This part ties a gantry's end block to its drive belt. It also tells the limit switches where the gantry is.

Datum: the block's outer side face is x = 0, the middle of its 69 mm length is y = 0, and the axis of its guide rod is z = 0.
- Threads in the block: M3, 5.3 mm deep, at y = -23 and +23, z = 9.5. The screws are 20 mm long.
- Belt: 10 mm wide, centred on x = 8. The top of its back runs at z = -3.65, and the back is 1.1 mm thick when clamped.
- Two toothed holders grip the belt's ends from below. Each is 19 mm long, reaches to x = 22 and has an M4 thread at x = 17. One has its thread at y = -10 and its body from y = -21 to -2. The other is its mirror image, and its thread is set anywhere from y = 7 to 13 to tension the belt, then locked.
- Switch levers trip 2.5 mm inside each end of the block when it is at the end of its travel. They are on the right side only and touch at x = 1.4 to 5, the front one at z = 13 and the rear one at z = 3.
- Force along y: up to 94 N.
- The same piece serves left and right: 600 a year.

The jaw is a bracket, a clamp plate and a switch cam in one, so I mill it from 6061-T6 bar in three set-ups and anodise it.

Its underside lies at z = -3.65, exactly on the belt's back, so the belt runs on straight and is not lifted. The length is 69 - 2 x 2.5 = 64 mm, which puts both ends where the levers trip.

A heel 2.5 mm wide hangs 1.1 mm down along the outer edge. The holders bear on the belt on one side and on the heel on the other, so the M4 screws clamp them level. The heel is 48 mm long: two holders, the 4 mm gap between them and 6 mm of adjustment. The fixed holder gets a round 4.5 mm hole, the other a slot with 6 mm of travel.

Two M3 screws go through the 22 mm width, their heads sunk 6.5 mm. At about 1 kN each and a friction of 0.15 they hold 300 N, against 94 N. The top at z = 14 leaves 1.25 mm over the counterbores.

The part in CadQuery (millimetres):

```python
"""Belt jaw. Lies on the back of a Y belt's upper run; the toes bear on its heel, and the tensioner's screw slides in its slot."""

import cadquery as cq

SIDES = (-1, 1)
CLEARANCE = {2: 2.4, 2.5: 2.9, 3: 3.4, 4: 4.5, 5: 5.5}  # ISO 273
COUNTERBORE = {3: 6.5, 4: 8, 5: 10}  # DIN 974
OVERRUN = 1.5
BELT_T = 1.2
BELT_GRIP = 1.1
PULLEY_D = 18.3
DEPTH = 590
POST_D = 20
POST_Y = (24, DEPTH - 24)
ROD_H = 57
SHAFT_H = 43
SWITCH_REACH = 14
Y_TRAVEL = 450
Y_FRONT = POST_Y[0] + POST_D / 2 + OVERRUN
BLOCK_L = POST_Y[1] - POST_D / 2 - OVERRUN - Y_TRAVEL - Y_FRONT
JAW_W, JAW_TOP, JAW_LOW = 22, 14, SHAFT_H - ROD_H + PULLEY_D / 2 + BELT_T
JAW_L = BLOCK_L - 2 * (SWITCH_REACH - POST_D / 2 - OVERRUN)  # its ends work the limit switches
JAW_MOUNT, JAW_SCREW_X, JAW_SCREW_Y, JAW_HEEL = [(BLOCK_L / 2 + s * 23, 9.5) for s in SIDES], 17, 10, 2.5
TOE_L = 19
TOE_GAP = 4
TOE_TRAVEL = 6

heel = cq.Workplane("XY", origin=(JAW_W - JAW_HEEL, 0, JAW_LOW - BELT_GRIP)).box(
    JAW_HEEL, TOE_GAP + 2 * TOE_L + TOE_TRAVEL, BELT_GRIP, centered=(False, True, False)
)

jaw = (
    cq.Workplane("XY", origin=(0, 0, JAW_LOW))
    .box(JAW_W, JAW_L, JAW_TOP - JAW_LOW, centered=(False, True, False))
    .edges("|Z and >X")
    .fillet(5)
    .union(heel)
    .copyWorkplane(cq.Workplane("YZ", origin=(JAW_W, 0, 0)))
    .pushPoints([(y - BLOCK_L / 2, z) for y, z in JAW_MOUNT])
    .cboreHole(CLEARANCE[3], COUNTERBORE[3], 6.5, depth=JAW_W)
    .copyWorkplane(cq.Workplane("XY", origin=(0, 0, JAW_TOP)))
    .pushPoints([(JAW_SCREW_X, -JAW_SCREW_Y)])
    .hole(CLEARANCE[4], depth=JAW_TOP - JAW_LOW)
    .copyWorkplane(cq.Workplane("XY", origin=(0, 0, JAW_TOP)))
    .pushPoints([(JAW_SCREW_X, JAW_SCREW_Y)])
    .slot2D(TOE_TRAVEL + CLEARANCE[4], CLEARANCE[4], 90)
    .cutBlind(-(JAW_TOP - JAW_LOW))
)

result = jaw
```
